- Closes the motor end of a planetary gearbox, and centres both the planet carrier and the sun gear.
- Datum: its seam with the steel gear housing, z = 0, with z toward the motor.
- Gear housing: bore 56 H5, free for 10 in front of the seam; outside 68. Eight M3 screws pass through on radius 31, at 12 and 30 degrees and every quarter turn on.
- Tapered bearing: cup 47 x 11.5, its back at z = 2, on a shim of 0.3 to 1.3 (1 nominal). The cage needs 3 mm behind the cup.
- Ball bearing 37 x 9 from z = 6, and shaft seal 40 x 5 behind it.
- Aluminium adapter: bore 48, from z = 12.
- Both joints must hold oil in and water out.
- Loads at the cup: 2.5 kN across, or 2.4 kN toward the motor. The motor beside it reaches about 95 C.
- 5,000 a year.

Two bearings must share one axis with the bore in front. The spigot and both bearing seats are therefore ground in one holding, after turning from bar.

The spigot is 55.99 in a 56 bore. Aluminium, 75 K warmer than at assembly, would outgrow the steel bore by 11.5e-6 x 56 x 75 = 0.05 mm and jam. C45 grows with it.

The cup's shim rests on a shoulder at z = 3, and a 40 mm bore behind it runs to z = 5.7. With the thinnest shim, 0.3, the cup's back lies at z = 2.7, and the cage has just its 3 mm. A bore to z = 5, enough for the 1 mm shim, would leave 2.3 mm, 0.7 too little.

The ball bearing starts at z = 6, so the lip that parts it from this room is only 0.3 thick. It can be that thin because the cup's thrust goes into the shoulder, and the ball bearing has no thrust to pass on: the sun's teeth are straight, and the motor's shaft holds the input hub once they are clamped. The lip only stops the bearing at assembly. Its bore is 35, so that it stands out just 1 mm from the bearing's seat. Where it is thinnest, 0.25, a push of 200 N bends it to 200 / (pi x 37) x 0.65 x 6 / 0.25^2 = 107 MPa, and C45 yields near 300. The drawing holds the lip to 0.3 +/- 0.05, and its front face to between 2.7 and 2.75 behind the shoulder. A circlip holds the ball bearing from the other side, and the seal closes the end at z = 22.6.

Each spigot has a groove for an O-ring of 1.5 mm cord. The middle is a 68 mm disc, 12 thick, which the eight screws clamp.

The model, in OpenSCAD:

```openscad
// Input housing.

$fn = 192;
eps = 0.01;

SPIGOT_PLAY = 0.03;
RING_GROOVE = [1.17, 2];  // O-ring cord 1.5: depth from the bore, width
TAPER_D = 47;
CUP_SHOULDER_D = 40;
CAGE_ROOM = 3;  // what its cage needs behind the cup
REAR_CUP_X = -38;
SHIM_T = 1;  // nominal
SHIM_MIN = 0.3;  // the thinnest that may be chosen
INPUT_SEAL = [25, 40, 5];
INPUT_BEARING = [20, 37, 9];
HOUSING_X = -94;
HOUSING_LENGTH = 54;
BARREL_D = 68;
HOUSING_BORE = 56;
HOUSING_SCREW_R = 31;
HOUSING_SCREW_ANGLES = [12, 30];  // repeated in each quarter
INPUT_BEARING_X = -34;
INPUT_X = HOUSING_X + HOUSING_LENGTH;
INPUT_LENGTH = 12;
INPUT_SPIGOT = 10;
INPUT_SPIGOT_D = HOUSING_BORE - 0.01;  // the close spigot centres carrier and sun in the ring gear
INPUT_END = 22.6;
ADAPTER_BORE = 48;
INPUT_BEARING_Z = INPUT_BEARING_X - INPUT_X;
INPUT_SEAL_Z = INPUT_END - INPUT_SEAL[2];
SHIM_Z = REAR_CUP_X + SHIM_T - INPUT_X;
INPUT_LIP_Z = REAR_CUP_X + SHIM_T - SHIM_MIN + CAGE_ROOM - INPUT_X;  // the cage keeps its room with the thinnest shim
INPUT_LIP_BORE = 35;  // the lip is 0.3 thick, so it stands out only 1 from the ball bearing's seat
INPUT_CLIP = [39, INPUT_BEARING_Z + INPUT_BEARING[2], 1.6];  // DIN 472, 37 x 1.5
INPUT_RINGS = [[HOUSING_BORE, -5], [ADAPTER_BORE, 16]];  // bore, z of the groove

// Outlines from front to rear: diameter, z, chamfer
INPUT_OUTSIDE = [
    [INPUT_SPIGOT_D, -INPUT_SPIGOT, 0.6],
    [INPUT_SPIGOT_D, 0],
    [BARREL_D, 0, 0.2],
    [BARREL_D, INPUT_LENGTH, 0.4],
    [ADAPTER_BORE - SPIGOT_PLAY, INPUT_LENGTH],
    [ADAPTER_BORE - SPIGOT_PLAY, INPUT_END, 0.6]
];
INPUT_INSIDE = [
    [TAPER_D, -INPUT_SPIGOT, 0.5],
    [TAPER_D, SHIM_Z],
    [CUP_SHOULDER_D, SHIM_Z],
    [CUP_SHOULDER_D, INPUT_LIP_Z],
    [INPUT_LIP_BORE, INPUT_LIP_Z],
    [INPUT_LIP_BORE, INPUT_BEARING_Z],
    [INPUT_BEARING[1], INPUT_BEARING_Z],
    [INPUT_BEARING[1], INPUT_SEAL_Z, 0.3],
    [INPUT_SEAL[1], INPUT_SEAL_Z],
    [INPUT_SEAL[1], INPUT_END, 0.5]
];
HOUSING_SCREW_HOLE = 3.3;


function reversed(list) = [for (i = [len(list) - 1 : -1 : 0]) list[i]];

function point(corner) = [corner[0] / 2, corner[1]];

function toward(from, to, reach) = from + (to - from) * reach / norm(to - from);

// A closed outline with its chamfers laid in.
function broken(corners) = [
    for (k = [0 : len(corners) - 1])
        let (
            n = len(corners),
            here = point(corners[k]),
            back = point(corners[(k + n - 1) % n]),
            ahead = point(corners[(k + 1) % n]),
            size = corners[k][2]
        )
        each len(corners[k]) == 2
            ? [here]
            : [toward(here, back, size), toward(here, ahead, size)]
];

// The half section between two outlines that both run from front to rear.
module half_section(outside, inside) {
    polygon(broken(concat(outside, reversed(inside))));
}

module groove_section(floor_d, z, width, inside = false) {
    translate([floor_d / 2 - (inside ? 3 : 0), z])
        square([3, width]);
}

difference() {
    rotate_extrude()
        difference() {
            half_section(INPUT_OUTSIDE, INPUT_INSIDE);
            for (ring = INPUT_RINGS)
                groove_section(ring[0] - 2 * RING_GROOVE[0], ring[1], RING_GROOVE[1]);
            groove_section(INPUT_CLIP[0], INPUT_CLIP[1], INPUT_CLIP[2], inside = true);
        }
    for (angle = HOUSING_SCREW_ANGLES, quarter = [0 : 90 : 270])
        rotate([0, 0, angle + quarter])
            translate([HOUSING_SCREW_R, 0, -eps])
                cylinder(d = HOUSING_SCREW_HOLE, h = INPUT_LENGTH + 2 * eps);
}
```
